Each bank of a V10 engine breathes through an upright round muffler. Inside it, a dividing wall separates the lower chamber, which the gas flows through, from a closed upper chamber that damps the pulses.

- Muffler can: 200 mm inside diameter.
- Outlet pipe: 63.5 mm outside, its axis 40 mm from the can's. It passes through the wall and starts 20 mm below it.
- The upper chamber is 258 mm high and has no other opening.
- The wall is fixed to the outlet pipe, and the two go into the can together from above.
- Five cylinders at 2,333 rpm give 97 pulses a second.
- Exhaust gas at about 500 °C, with condensate after each stop.
- Two per generator, 3,000 a year.

The gas need not cross this wall, only pulse through it, so its holes act as the neck of a resonator. Five holes of 24 mm open 2,260 mm² into about 7.3 litres. With hot gas at 557 m/s and a neck of some 23 mm, that tunes it to about 320 Hz, near the third harmonic of the firing. The figure is an estimate to be tested.

The wall is a flat disc of 3 mm S235, laser cut and welded to the pipe. At 198.6 mm across it slides down the can with 0.7 mm all round, and it is not welded to the shell. The gap is there for the heat. The can stands bare in the fan's air, and a steel disc of this width grows 0.28 mm per 100 °C, so with only 0.15 mm all round it would jam once it is some 110 °C hotter than the can, as gas at 500 °C can make it. The disc also grows from the pipe, which holds it off the can's axis: its far edge, some 140 mm from the pipe's axis, moves 0.2 mm per 100 °C, so 0.7 mm allows for 350 °C. Cold, the gap opens some 440 mm² beside the holes. The 320 Hz leaves this out, and it raises the tuning, which is to be tested with this gap. Counted with the same 23 mm neck, the added area gives some 350 Hz, and the gap's own neck is shorter, which lifts it further. Until heat narrows the gap, the tuning thus lies nearer the fourth harmonic, 389 Hz, than the third.

The pipe's hole is 63.8 mm, a close gap for the weld. The five holes lie on a 130 mm circle, on the side away from the pipe, which leaves at least 30 mm of metal between them and it. Heat-resistant paint goes on after welding.

The part in CadQuery (millimetres):

```python
"""Muffler baffle."""

import cadquery as cq

T = 1.5  # the can's sheet
PIPE_D = 63.5
MUFFLER_D = 203
MUFFLER_END_T = 3
OFFSET = 40
BAFFLE_PLAY = 1.4  # on the diameter; the baffle gets hotter than the can, and grows from the pipe


def make_muffler_end(play=0.3):
    return (
        cq.Workplane("XY")
        .circle((MUFFLER_D - 2 * T - play) / 2)
        .extrude(MUFFLER_END_T)
        .faces(">Z")
        .workplane(origin=(0, 0, 0))
        .pushPoints([(OFFSET, 0)])
        .hole(PIPE_D + 0.3)
    )


baffle = (
    make_muffler_end(BAFFLE_PLAY)
    .faces(">Z")
    .workplane(origin=(0, 0, 0))
    .polarArray(130 / 2, 90, 180, 5)
    .hole(24)
)

result = baffle
```
